This is the standard-height PCI Express bracket of a four-port server card: 120.02 (below the flange) x 18.42 x 0.86, with a 10.2 tongue and a flange forked for the chassis screw. From the card's top front corner (x towards the slot, y rearwards, z up from the parts side), its face is at y = -1.9, its lower edge at z = -2.8 and the flange's face towards the slot at x = 6.29. The 1.57 board has 3.2 holes at x = 12.9 and 101.8, y = 7.5, and only 2.67 of room beneath. A module cage 57.25 wide, centred at x = 46.3, passes through from z = 0.2 to 9.7 and needs a 0.45 gap for sprung contacts. Its four latches, 5.2 wide, 14.25 apart and centred on the cage, swing down to z = -0.8. Twelve light guides of 1.7 diameter end at the face, from x = 78.3 in steps of 5.4 and z = 5.3 in steps of 2.8. Technicians pull the card out by this part. Yearly need: 30,000.

Low-carbon steel stamps and folds well at the standard thickness, and nickel plating gives the sprung contacts a clean rim. A progressive die makes the part in one piece.

The window is 58.15 x 10.4, with reliefs down to z = -1.05 under the latches. Only 1.75 of metal stays below them, so a rib 3.2 deep is folded along the upper edge, and a gusset carries the sill past the first tab, which narrows to 5.5 at its bend. Light holes are 2.0, leaving 0.15 round each guide.

Two tabs 8 wide reach under the board. Nuts would be too deep there, so the tabs have drawn collars 1 high, tapped M3, which end 1.86 below the board. That gives 1.86 of thread, only 0.6 of the diameter, so the screws need a controlled torque. They go in from the parts side.

CAD program (CadQuery, mm):

```python
"""Bracket."""

import math

import cadquery as cq

BOARD_T = 1.57
BRACKET_SCREWS = [(12.9, 7.5), (101.8, 7.5)]
PORTS = 4
PORT_W = 14
PORT_H = 8.95
CAGE_T = 0.25
CAGE_X = 46.3
FLOOR_TOP = 0.5
FLOOR_T = 0.3
PORT_PITCH = PORT_W + CAGE_T
CAGE_W, ROOF_Z = PORTS * PORT_PITCH + CAGE_T, FLOOR_TOP + PORT_H
CAGE_TOP, FLOOR_Z = ROOF_Z + CAGE_T, FLOOR_TOP - FLOOR_T
PORT_X = [(i - (PORTS - 1) / 2) * PORT_PITCH for i in range(PORTS)]
SLIT = 0.3
LATCH_W = 5.2
LATCH_NOTCH = LATCH_W + 2 * SLIT
SPRING_GAP = 0.45
BRACKET_L, BRACKET_W, BRACKET_T, BRACKET_R = 120.02, 18.42, 0.86, 0.5
FLANGE_X, FACE_Y, BRACKET_Z = 6.29, -1.9, -2.8
TONGUE_W, TONGUE_L, TONGUE_R, TONGUE_HOLE, TONGUE_HOLE_X = 10.2, 7.27, 2, 5, 113.5
FLANGE_L, FLANGE_Z, NECK_Z, NECK_X = 11.43, (-6, 12.2), -1.5, 10
FORK_Y, FORK_Z, FORK_W, NOTCH_Z, NOTCH_W, NOTCH_DEPTH = FACE_Y - 5.08, -2.9, 4.42, 2.8, 3.18, 3.8
RIB_X, RIB_L, RIB_R, EAR_W, EAR_L, RELIEF = (13.2, 108.5), 3.2, 0.9, 8, 13.4, 1.4
COLLAR_H, LATCH_RELIEF, GUSSET = 1, 0.8, 2.5
BRACKET_TOP, BRACKET_MID = BRACKET_Z + BRACKET_W, BRACKET_Z + BRACKET_W / 2
LAMP_X, LAMP_Z = [78.3 + 5.4 * i for i in range(PORTS)], [5.3 + 2.8 * i for i in range(3)]
LAMP_HOLE = 2
THREAD = 3

t, r = BRACKET_T, BRACKET_R


def bent(work, u, v, end, radius, side=1):
    """The section of a bent strip: a short leg with its outside at u, a bend that starts at v, and a leg to end."""
    outer, centre, s = radius + t, u + t + radius, math.sqrt(0.5)
    return (
        work.moveTo(u, v - side * r)
        .lineTo(u, v)
        .threePointArc((centre - outer * s, v + side * outer * s), (centre, v + side * outer))
        .lineTo(end, v + side * outer)
        .lineTo(end, v + side * radius)
        .lineTo(centre, v + side * radius)
        .threePointArc((centre - radius * s, v + side * radius * s), (u + t, v))
        .lineTo(u + t, v - side * r)
        .close()
    )


tip, root, taper = FLANGE_X + BRACKET_L, FLANGE_X + r, (BRACKET_W - TONGUE_W) / 2
neck = tip - TONGUE_L
rib_root, ear_root = BRACKET_TOP - t - RIB_R, r - BOARD_T
front, first_ear = FACE_Y - FLANGE_L, BRACKET_SCREWS[0][0] - EAR_W / 2
ear_side, notch_end = first_ear + EAR_W, first_ear + EAR_W + RELIEF
second_ear = BRACKET_SCREWS[1][0] - EAR_W / 2

face_plane = cq.Plane.named("XZ", origin=(0, FACE_Y, 0))
bracket = (
    cq.Workplane(face_plane)
    .polyline([
        (root, NECK_Z), (first_ear - RELIEF, NECK_Z), (first_ear - RELIEF, ear_root),
        # A gusset carries the window's sill past the first ear
        (notch_end - GUSSET, ear_root), (notch_end, BRACKET_Z),
        (second_ear - RELIEF, BRACKET_Z), (second_ear - RELIEF, ear_root),
        (second_ear + EAR_W + RELIEF, ear_root), (second_ear + EAR_W + RELIEF, BRACKET_Z),
        (neck - taper, BRACKET_Z), (neck, BRACKET_Z + taper), (tip, BRACKET_Z + taper),
        (tip, BRACKET_TOP - taper), (neck, BRACKET_TOP - taper), (neck - taper, BRACKET_TOP),
        (RIB_X[1], BRACKET_TOP), (RIB_X[1], rib_root), (RIB_X[0], rib_root),
        (NECK_X, FLANGE_Z[1]), (root, FLANGE_Z[1]),
    ])
    .close()
    .extrude(-t)
    .edges("|Y and >X").fillet(TONGUE_R)
    .edges("|Y and <Z").edges("not >X").fillet(2 * r)
    .pushPoints([(RIB_X[1] + RELIEF / 2, BRACKET_TOP)])
    .slot2D(2 * (t + RIB_R) + RELIEF, RELIEF, 90)
    .cutBlind(-t)
)
sill, half = FLOOR_Z - SPRING_GAP, CAGE_W / 2 + SPRING_GAP
window_top = CAGE_TOP + SPRING_GAP
window = (
    cq.Workplane(face_plane)
    .moveTo(CAGE_X, (sill + window_top) / 2)
    .rect(2 * half, window_top - sill)
    .extrude(-t)
    .edges("|Y").fillet(r)
)
latches = (  # room for the latch tongues
    cq.Workplane(face_plane)
    .pushPoints([(CAGE_X + x, sill) for x in PORT_X])
    .rect(LATCH_NOTCH + r, 2 * LATCH_RELIEF)
    .extrude(-t)
    .edges("|Y").fillet(r)
)
bracket = (
    bracket.cut(window)
    .cut(latches)
    .pushPoints([(x, z) for x in LAMP_X for z in LAMP_Z])
    .circle(LAMP_HOLE / 2)
    .cutBlind(-t)
    .pushPoints([(TONGUE_HOLE_X, BRACKET_MID)])
    .circle(TONGUE_HOLE / 2)
    .cutBlind(-t)
)

# Flange, with the fork for the chassis screw and the locating notch
bend = bent(
    cq.Workplane("XY", origin=(0, 0, NECK_Z)), FLANGE_X - t, FACE_Y - r, root + r, r
).extrude(FLANGE_Z[1] - NECK_Z)
flange_plane = cq.Plane.named("YZ", origin=(FLANGE_X, 0, 0))
flange_end = FACE_Y - 2 * r
notch = (
    cq.Workplane(flange_plane)
    .moveTo(front, NOTCH_Z)
    .rect(2 * NOTCH_DEPTH, NOTCH_W)
    .extrude(-t)
    .edges("|X").fillet(r)
)
flange = (
    cq.Workplane(flange_plane)
    .moveTo((front + flange_end) / 2, sum(FLANGE_Z) / 2)
    .rect(flange_end - front, FLANGE_Z[1] - FLANGE_Z[0])
    .extrude(-t)
    .edges("|X and <Y").fillet(TONGUE_R)
    .edges("|X and >Y and <Z").fillet(2 * r)
    .pushPoints([(FORK_Y, FLANGE_Z[0])])
    .slot2D(2 * (FORK_Z - FLANGE_Z[0]) + FORK_W, FORK_W, 90)
    .cutBlind(-t)
    .cut(notch)
)
bracket = bracket.union(bend).union(flange)

# Stiffening rib along the upper edge
rib = bent(
    cq.Workplane("YZ", origin=(RIB_X[0], 0, 0)), FACE_Y, rib_root, FACE_Y + RIB_L, RIB_R
).extrude(RIB_X[1] - RIB_X[0])
bracket = bracket.union(rib)

# Ears under the board, with tapped collars
for (x, y), necked in zip(BRACKET_SCREWS, (True, False)):
    ear = bent(
        cq.Workplane("YZ", origin=(x, 0, 0)), FACE_Y, ear_root, FACE_Y + EAR_L, r, side=-1
    ).extrude(EAR_W / 2, both=True)
    if necked:
        ear = ear.cut(
            cq.Workplane("XY")
            .polyline([(ear_side, GUSSET), (ear_side - GUSSET, 0), (ear_side - GUSSET, FACE_Y), (ear_side, FACE_Y)])
            .close()
            .extrude(BRACKET_Z)
        )
    collar_plane = cq.Plane.named("XY", origin=(x, y, -BOARD_T - t - COLLAR_H))
    collar = cq.Workplane(collar_plane).circle((THREAD + t) / 2).extrude(COLLAR_H)
    thread = cq.Workplane(collar_plane).circle(THREAD / 2).extrude(COLLAR_H + t)
    bracket = bracket.union(ear).union(collar).cut(thread)

bracket = bracket.edges("|Z and >Y").fillet(TONGUE_R)
bracket = bracket.edges("|Z").edges(">Z").fillet(RELIEF)

result = bracket
```
